On a water cannon's barrel rides a flame sensor that tells when the barrel points at the right height. It needs a case.
- Datum: the rear face of a holding collar, z = 0 and z forward; the collar's axis is parallel to the barrel.
- The collar has a 21.2 bore, 14 long, with an M3 set screw from above at z 7.
- The barrel's surface is 17 below the collar's axis.
- An arm of the collar's bracket passes between case and barrel, from z -20 forward. Seen from behind, its top is 15.6 below the collar's axis at 8 to the right, and 16.4 at 11.2 to the right.
- The sensor board is 30 x 22 x 1.6, with two holes 11.5 either side of the axis. Two 2.2 x 22 tapping screws come from behind, through a 2 mm lid and the board. Round them the lid has two posts, 10.4 long, that press on the board's back.
- The sensor must see a level strip about 3° high and 20° wide, straight ahead.
- Up to 50 °C; flame-retardant; must open for repair.
- 2,500 a year.

The collar asks for a round snout and the board for a box, so the case is both in one moulding of flame-retardant ABS, open at the back. Wall 2, and all of it draws along the axis.

The snout is 21 across and 29 long, so it passes through the collar and its shoulder seats on the collar's rear face. A slit in its end does the aiming: 14 wide and 2 high, 41 ahead of the board. That is 2 / 41, or 2.8°, high and about 19° wide. The slit flares outward to 15 x 3.6, so its edge is thin and doesn't narrow the view.

The box is 36 x 33 and 26 deep. It sits 3 above the snout's axis, which leaves 3.5 to the barrel below. A small rib runs along its underside, about 0.9 clear of the bracket's arm. So the rib doesn't set the slit level: the box's flat top is levelled across before the collar's set screw is tightened.

Two posts inside, 12 long, carry the board 14 behind the shoulder. Their pilot holes take the lid's screws, so the same two screws hold lid and board.

The part in FreeCAD (millimetres):

```python
"""Locator case."""

import FreeCAD as App
import Part
from FreeCAD import Vector
from math import radians, tan

DRAFT = 1
SLIT_W = 2
IR_HOLE_X = 11.5
SNOUT_D = 21
SNOUT_L = 29
BOX_W = 36
BOX_H = 33
BOX_L = 26
BOX_RISE = 3
BOX_WALL = 2
BOX_CORNER, BOX_ROOM_CORNER = 3, 1.6
SNOUT_SLIT, SNOUT_MOUTH, BOX_POST = 14, 3.6, 12


def slope(angle):
    return tan(radians(angle))


def rectangle(width, height, z):
    x, y = width / 2, height / 2
    return Part.makePolygon([Vector(-x, -y, z), Vector(x, -y, z), Vector(x, y, z), Vector(-x, y, z), Vector(-x, -y, z)])


def rounded_rectangle(width, height, corner, z):
    x, y = width / 2 - corner, height / 2 - corner
    arcs = [
        Part.makeCircle(corner, Vector(cx, BOX_RISE + cy, z), Vector(0, 0, 1), start, start + 90)
        for cx, cy, start in ((x, y, 0), (-x, y, 90), (-x, -y, 180), (x, -y, 270))
    ]
    edges = []
    for arc, following in zip(arcs, arcs[1:] + arcs[:1]):
        edges.append(arc)
        edges.append(Part.makeLine(arc.valueAt(arc.LastParameter), following.valueAt(following.FirstParameter)))
    return Part.Wire(edges)


def edges_at(shape, z):
    return [e for e in shape.Edges if abs(e.BoundBox.ZMin - z) < 0.01 and abs(e.BoundBox.ZMax - z) < 0.01]


def box_tub(inset, corner):
    width, height = BOX_W - 2 * inset, BOX_H - 2 * inset
    shrink = (BOX_L - inset) * slope(DRAFT)
    body = Part.makeLoft([
        rounded_rectangle(width, height, corner, -BOX_L),
        rounded_rectangle(width - 2 * shrink, height - 2 * shrink, corner - shrink, -inset),
    ], True, True)
    radius = SNOUT_D / 2 - inset
    snout = Part.makeCone(radius, radius - SNOUT_L * slope(0.5), SNOUT_L, Vector(0, 0, -inset))
    return body.fuse(snout).removeSplitter()


BOX_POSTS = [(side * IR_HOLE_X, 0) for side in (1, -1)]
BOX_BOARD_Z = -BOX_WALL - BOX_POST


def box_outside():
    body = box_tub(0, BOX_CORNER)
    body = body.makeFillet(0.8, edges_at(body, SNOUT_L))
    # the rib on the underside, just clear of the bracket's arm
    x, y, length = 2.4 / 2, 5 / 2, BOX_L - 1
    shrink = length * slope(DRAFT)
    rib = Part.makeWedge(-x, 0, -y, -y + shrink, -x + shrink, x, length, y, y - shrink, x - shrink)
    rib = rib.rotated(Vector(0, 0, 0), Vector(1, 0, 0), 90)
    rib = rib.translated(Vector(-12, BOX_RISE - BOX_H / 2, -BOX_L))
    body = body.fuse(rib).removeSplitter()
    slit = Part.makeLoft([
        rectangle(SNOUT_SLIT + 1, SNOUT_MOUTH, SNOUT_L),
        rectangle(SNOUT_SLIT, SLIT_W, SNOUT_L - BOX_WALL),
    ], True, True)
    return body.cut(slit)


def box_room():
    body = box_tub(BOX_WALL, BOX_ROOM_CORNER)
    # the shoulder's outline, without the full circle at the snout's foot
    shoulder = [e for e in edges_at(body, -BOX_WALL) if len(e.Vertexes) == 2]
    snout_end = edges_at(body, SNOUT_L - BOX_WALL)
    body = body.makeFillet(BOX_WALL / 2, shoulder + snout_end)
    for x, y in BOX_POSTS:  # board posts
        foot = Vector(x, y, BOX_BOARD_Z)
        body = body.cut(Part.makeCone(2.4, 2.6, BOX_POST, foot))
        body = body.fuse(Part.makeCone(0.9, 0.8, 9, foot))
    return body.removeSplitter()


def make_locator_case():
    return box_outside().cut(box_room()).removeSplitter()


result = make_locator_case()
Part.show(result)
```
